A launcher carries a 700 g flying robot on a round peg and throws it off forward. The part wanted here is what the peg enters. The peg is 9.5 mm in diameter and has a cross pin, 2.5 mm thick and 12 mm long, 25 mm behind its tip; the robot must not roll on it, and must slide off freely. On the robot, a bracket has a round 12.3 mm socket about 13 mm deep, in line with the peg. The robot's weight acts up to 245 mm ahead of the bracket, which bends the part with 1.7 N m, and the launch pushes with about 6 N. Dry use, five a year.

A plain tube does all of this. Laminated phenolic tube of 12 x 10 mm is light, fits the 12.3 mm socket with room for glue, and gives the 9.5 mm peg half a millimetre of play to slide off. Bending is the main load: 1,700 N mm on 88 mm³ is 19 MPa.

It is sawn to 60 mm. About 47 mm stand out of the bracket, so the peg is guided over a good length.

Against rolling, a slot 3 mm wide and 15 mm deep runs in from the open end through both walls. It takes the cross pin, and its round floor receives the push. With the pin at that floor, the peg's tip lies about 39 mm inside, well short of the far end. Being open at the end, the slot lets go as soon as the robot moves faster than the peg.

The part in CadQuery (millimetres):

```python
"""Launch stub. The slot takes the cross pin and keeps the robot from rolling on the launcher's peg."""

import cadquery as cq

STUB_D = 12
STUB_BORE = 10
STUB_LENGTH = 60
STUB_SLOT = (3, 15)

slot = (
    cq.Workplane("XZ")
    .center(0, STUB_LENGTH)
    .slot2D(2 * STUB_SLOT[1], STUB_SLOT[0], 90)
    .extrude(STUB_D, both=True)
)

stub = (
    cq.Workplane("XY")
    .circle(STUB_D / 2)
    .circle(STUB_BORE / 2)
    .extrude(STUB_LENGTH)
    .cut(slot)
)

result = stub
```
